This door closes the battery bay in a toy's flat back. Sizes are from the bay's centre; depths are from the back's outer face.

- Recess: 59.2 × 49.4 mm, corners R 2.2, with a sill 1.1 mm deep. A round-ended extension, 9.4 mm wide, runs up to 34.7 mm above centre.
- At the lower edge, 15 mm either side of the middle, two windows 7.6 mm wide lead behind the 1.1 mm back. The room there is 3 mm deep and reaches 2.8 mm past the edge. The windows also cut through the sill into the bay, whose mouth is 57 × 45.5 mm.
- A brass M2.5 thread stands 30 mm above centre, its face 4 mm deep. The pocket before it is 8.2 mm across down to 3.5 mm, then 5.2 mm.
- Three AA cells lie level at 15 mm pitch, their axes 8.9 mm deep.
- It must open only with a tool and leave nothing loose. Children will drop it.
- Yearly need: 100,000.

One screw is the least that makes a tool necessary, so the other edge hooks in. Two tabs, 7 mm wide and 1.25 mm thick, reach 2 mm beyond the lower edge and lie behind the back with 0.15 mm of play.

The door is moulded in ABS, 1.1 mm thick to lie flush on its sill. Its edges lean 1 degree, so that it leaves the mould.

At the screw, a 7.8 mm boss goes down into the pocket. It leaves a 5.5 mm recess for the head over a 1.2 mm floor with a 2.8 mm hole. A necked screw with a 0.5 mm clip behind that floor stays in the door. The boss ends 3.5 mm deep, so the clip exactly fills the gap to the brass. Tightening then clamps solid faces and doesn't bend the panel.

Two ribs, 44 mm long and 2.5 mm high, stiffen the panel. They stand in the valleys between the cells, where there is room.

Dropped ABS cracks from sharp inside corners. So there is a radius of 0.3 mm where the screw's extension meets the panel, where the tabs' outer faces meet the door's edge, and where the tabs and ribs stand on the panel's inner face. The back leaves room for it.

The screw's boss has a radius of 0.2 mm, at its root and round the floor of its recess. There 0.3 mm wouldn't fit: the pocket leaves just 0.2 mm round the boss, and the recess 0.25 mm round the 5 mm head.

CAD program (CadQuery, mm):

```python
"""Battery door. Its screw is held in it by a steel clip, and lifts it as it comes out.

The bay's centre lies at X = 0, Y = 74.4, and the back's outer face at Z = -34; depths run toward +Z.
"""

import math
import cadquery as cq

WALL = 1.1  # head and body shells
DRAFT = 1
ROOT_R = 0.3
BOSS_R = 0.2  # at the screw's boss, where pocket and head leave no room for 0.3
ROOM = 0.15
SEAT = 1.2
LARGE = dict(clear=2.8, well=5.5)  # sizes for a tapping screw 2.6; the door's M2.5 screw shares "well" and "clear"
BACK = 34  # the flat back
BAY_Y = 74.4
CELL_PITCH = 15
DOOR_W, DOOR_H, DOOR_T, DOOR_TABS, DOOR_TAB_W, DOOR_TAB_H = 58.8, 49, WALL, (-15, 15), 7, 1.4
DOOR_SCREW, DOOR_SEAT = (0, BAY_Y + 30), -31.7


def slope(angle):
    return math.tan(math.radians(angle))


def post(at, z0, z1, d, draft):
    """A boss or core pin along Z: d across at z0, narrowing toward z1 by the draft."""
    length = abs(z1 - z0)
    cone = cq.Solid.makeCone(
        d / 2, d / 2 - length * slope(draft), length, cq.Vector(*at, z0), cq.Vector(0, 0, z1 - z0)
    )
    return cq.Workplane(obj=cone)


def block(x0, x1, y0, y1, z0, z1):
    """A rib, pad or pocket."""
    return cq.Workplane("XY", origin=(x0, y0, z0)).box(x1 - x0, y1 - y0, z1 - z0, centered=False)


inner, low, high = DOOR_T - BACK, BAY_Y - DOOR_H / 2, BAY_Y + DOOR_H / 2
side, corner_r, screw_r = DOOR_W / 2, 2, 4.5

door = (
    cq.Workplane("XY", origin=(0, 0, inner))
    .moveTo(-side + corner_r, low)
    .lineTo(side - corner_r, low)
    .tangentArcPoint((side, low + corner_r), relative=False)
    .lineTo(side, high - corner_r)
    .tangentArcPoint((side - corner_r, high), relative=False)
    # where the screw's extension meets the panel
    .lineTo(screw_r + ROOT_R, high)
    .tangentArcPoint((screw_r, high + ROOT_R), relative=False)
    .lineTo(screw_r, DOOR_SCREW[1])
    .threePointArc((0, DOOR_SCREW[1] + screw_r), (-screw_r, DOOR_SCREW[1]))
    .lineTo(-screw_r, high + ROOT_R)
    .tangentArcPoint((-screw_r - ROOT_R, high), relative=False)
    .lineTo(-side + corner_r, high)
    .tangentArcPoint((-side, high - corner_r), relative=False)
    .lineTo(-side, low + corner_r)
    .tangentArcPoint((-side + corner_r, low), relative=False)
    .close()
    .extrude(-DOOR_T, taper=DRAFT)
)

ribs = (
    cq.Workplane("XY", origin=(0, BAY_Y, inner))
    .rarray(1, CELL_PITCH, 1, 2)
    .rect(44, 1)
    .extrude(2.5, taper=DRAFT)
)
door = (
    door.union(ribs)
    .edges(cq.selectors.BoxSelector((-23, BAY_Y - CELL_PITCH, inner - 0.1), (23, BAY_Y + CELL_PITCH, inner + 0.1)))
    .fillet(ROOT_R)
)

x, y = DOOR_SCREW
door = (
    door.union(post(DOOR_SCREW, inner, DOOR_SEAT + SEAT, 7.8, 3))
    .edges(cq.selectors.BoxSelector((x - 1, y - 1, inner - 0.1), (x + 1, y + 1, inner + 0.1)))
    .fillet(BOSS_R)
)

for x in DOOR_TABS:  # each stands flush with the door's edge and hooks out beyond it
    x0, x1, top = x - DOOR_TAB_W / 2, x + DOOR_TAB_W / 2, inner + DOOR_TAB_H
    stand = (
        block(x - 10, x + 10, low - 10, low + 10, inner - 1, inner)
        .union(block(x0, x1, low - 2, low + 2.6, inner, top))
        .edges(cq.selectors.BoxSelector((x0 - 1, low - 3, inner - 0.1), (x1 + 1, low + 3, inner + 0.1)))
        .fillet(ROOT_R)
        .intersect(block(x0 - 1, x1 + 1, low, low + 4, inner, top + 1))
    )
    under = WALL - BACK + ROOM
    hook = (
        cq.Workplane("YZ", origin=(x0, 0, 0))
        .polyline(
            [
                (low - 2, under),
                (low + 0.01, under),
                (low + 0.01, inner - 0.4),  # its foot lies just inside the leaning edge
                (low + 1, inner - 0.4),
                (low + 1, top),
                (low - 2, top),
            ]
        )
        .close()
        .extrude(DOOR_TAB_W)
        .edges(cq.selectors.NearestToPointSelector((x, low + 0.01, under)))
        .fillet(ROOT_R)
    )
    door = door.union(stand).union(hook)

recess = post(DOOR_SCREW, DOOR_SEAT, -BACK - 1, LARGE["well"], -DRAFT).faces(">Z").edges().fillet(BOSS_R)
clearance = cq.Workplane("XY", origin=(*DOOR_SCREW, DOOR_SEAT - 1)).circle(LARGE["clear"] / 2).extrude(3)
door = door.cut(recess).cut(clearance)

result = door
```
